At the front of each rubber track a plain wheel turns the band round and keeps it tight. Design that wheel; 200 a year.

- Running diameter 230.
- It runs on the band between two rows of guide teeth, 28 high. Their gap is 24 at the root and 40 at the tip.
- It turns on a fixed axle in a fork with 125 between its legs. Two 25 x 52 x 15 bearings start 35 either side of the middle, each with a 32 x 52 x 7 seal outside it. Fixed dirt flanges begin 60 from the middle.
- A trapped stone loads it with 12.6 kN through the axle.

Expect mud packing round it, and impact from kerbs.

The 24 mm gap fixes the rim: 20 thick, so 2 mm clear on each side at the tooth roots. The bearings need far more width than that, so the wheel is a narrow disc on a long hub, 118 over its ends and 1 mm inside each dirt flange.

That shape suits a sand casting in ductile iron, laid flat with its parting in the middle of the rim. The web is 10 thick, the rim 12 deep, and the hub tapers by 1.5 degrees to leave the sand. Generous fillets join web and hub, where a kerb would start a crack.

Both 52 mm bores must share one axis, but they are cut from opposite ends. So each hub end has a land 68 in diameter and 30 long. The one turned together with the first bore is gripped while the second is cut.

The model, in OpenSCAD:

```openscad
// Idler. Its rim runs between the guide teeth.

$fn = 240;

LEAD_IN = 0.5;
TOOTH_T = 20;
IDLER_R = 115;
IDLER_HUB_R = 36;
IDLER_WEB = 10;
IDLER_RIM = 12;
IDLER_GRIP_R = 34;  // turned true to the bearing seats
IDLER_GRIP_L = 30;
BEARING_D = 52;
BEARING_AT = 35;
HUB_HALF = 59;
HUB_BORE = 44;
END_PLAY = 0.1;
HOUSING_D = BEARING_D - 0.02;
DRAFT = 1.5;  // of the sand castings
CAST_R = 4;

function unit(v) = v / norm(v);

// The points of an arc of radius r that rounds corner p between a and b.
function rounded(a, p, b, r) =
    let (
        u = unit(a - p),
        v = unit(b - p),
        half_angle = acos(u * v) / 2,
        centre = p + unit(u + v) * r / sin(half_angle),
        start = p + u * r / tan(half_angle) - centre,
        from = atan2(start[1], start[0]),
        sweep = sign(u[1] * v[0] - u[0] * v[1]) * (180 - 2 * half_angle),
        steps = ceil($fn * abs(sweep) / 360)
    )
    [for (i = [0:steps]) centre + r * [cos(from + sweep * i / steps), sin(from + sweep * i / steps)]];

function xy(c) = [c[0], c[1]];

// The points of a line through (radius, z) or (radius, z, fillet) corners.
function outline(corners) = [
    for (i = [0:len(corners) - 1])
        each len(corners[i]) == 3
            ? rounded(xy(corners[i - 1]), xy(corners[i]), xy(corners[i + 1]), corners[i][2])
            : [corners[i]]
];

// The points of a section that is alike on both sides of z = 0.
function both_ends(half) = concat(half, [for (i = [len(half) - 1:-1:0]) [half[i][0], -half[i][1]]]);

WHEEL_BORE = [  // one bore for bearing and seal
    [HUB_BORE / 2, BEARING_AT - END_PLAY],
    [HOUSING_D / 2, BEARING_AT - END_PLAY],
    [HOUSING_D / 2, HUB_HALF - 2 * LEAD_IN],
    [HOUSING_D / 2 + LEAD_IN, HUB_HALF]
];
TREAD_CHAMFER = 2;

function drafted(height) = height * tan(DRAFT);

IDLER_SKIN = [
    [IDLER_HUB_R + drafted(HUB_HALF - IDLER_WEB / 2), IDLER_WEB / 2, 2 * CAST_R],
    [IDLER_R - IDLER_RIM - CAST_R, IDLER_WEB / 2, CAST_R],
    [IDLER_R - IDLER_RIM, TOOTH_T / 2, CAST_R]
];
IDLER_GRIP = [
    [IDLER_GRIP_R - 2 * LEAD_IN, HUB_HALF],
    [IDLER_GRIP_R, HUB_HALF - 2 * LEAD_IN],
    [IDLER_GRIP_R, HUB_HALF - IDLER_GRIP_L],
    [IDLER_HUB_R + drafted(IDLER_GRIP_L), HUB_HALF - IDLER_GRIP_L]
];

module idler() {
    rotate_extrude()
        polygon(both_ends(outline(concat(
            WHEEL_BORE,
            IDLER_GRIP,
            IDLER_SKIN,
            [[IDLER_R - TREAD_CHAMFER, TOOTH_T / 2], [IDLER_R, TOOTH_T / 2 - TREAD_CHAMFER]]
        ))));
}

idler();
```
